Along each side of a small trailer's bed stands a low mesh fence. Two horizontal members carry the mesh between the corner posts; this is one of them.

- Posts: 25 mm square steel tube, with 1,470 mm between their facing sides. The member must be flush with them inside and out.
- Mesh: expanded steel, fixed along the inner face.
- Lashing eyes go on the outer faces of both members, and a reflector on the upper one. A steel foot under the lower one, 35 mm behind its middle, ties it to the bed.
- Load: 300 kg of crates leaning on the fence on a 13 degree side slope, 660 N. Take it all at the middle of one member.
- Outdoors all year, knocked by crates.
- Four to a trailer, so 120 a year, to be made cheaply.

Posts, mesh, foot and eyes are all steel, so the rail is S235 tube that welds to each of them. It is sawn square to 1,470 mm and butts between the posts; there are no holes or notches to pay for.

A 25 mm square section brings both faces flush with the posts and gives the mesh a flat face to lie on. The wall is 1.2 mm. With welded ends, 660 N at the middle gives 660 x 1,470 / 8 = 121 N m. With its rounded corners the section modulus is 820 mm3, so the stress is 148 MPa against a yield of 235. A solid bar would be stronger than needed and several times heavier.

The rail is coated with the finished bed, after welding.

The part in build123d (millimetres):

```python
"""Side rail."""

from functools import cache
from build123d import *

BED_L = 1520
GATE = 25
GATE_WALL = 1.2
CUT = Mode.SUBTRACT


def across(x):
    """Upright across the machine: sketches in y and z, normal forward."""
    return Plane.YZ.offset(x)


def outline(points):
    """A face through corners (u, v), or (u, v, radius) where they are rounded."""
    face = Face(Wire.make_polygon([p[:2] for p in points]))
    for p in points:
        if len(p) > 2 and p[2]:
            face = face.fillet_2d(p[2], [face.vertices().sort_by_distance(p[:2])[0]])
    return face


def rectangle(u0, u1, v0, v1, r=0):
    return [(u0, v0, r), (u1, v0, r), (u1, v1, r), (u0, v1, r)]


def prism(plane, points, depth, mode=Mode.ADD):
    """Extrudes an outline along the plane's normal."""
    extrude(plane * outline(points), depth, dir=plane.z_dir, mode=mode)


def box_tube(w, h, wall, x0, x1, r=None):
    """Hollow section along x, w wide and h high."""
    r = 2 * wall if r is None else r
    prism(across(x0), rectangle(-w / 2, w / 2, -h / 2, h / 2, r), x1 - x0)
    prism(across(x0), rectangle(wall - w / 2, w / 2 - wall, wall - h / 2, h / 2 - wall, max(r - wall, 0)), x1 - x0, CUT)


def straight_tube(size, wall, length):
    box_tube(size, size, wall, -length / 2, length / 2)


@cache
def make_side_rail():
    with BuildPart() as tube:
        straight_tube(GATE, GATE_WALL, BED_L - 2 * GATE)
    return tube.part


result = make_side_rail()
```
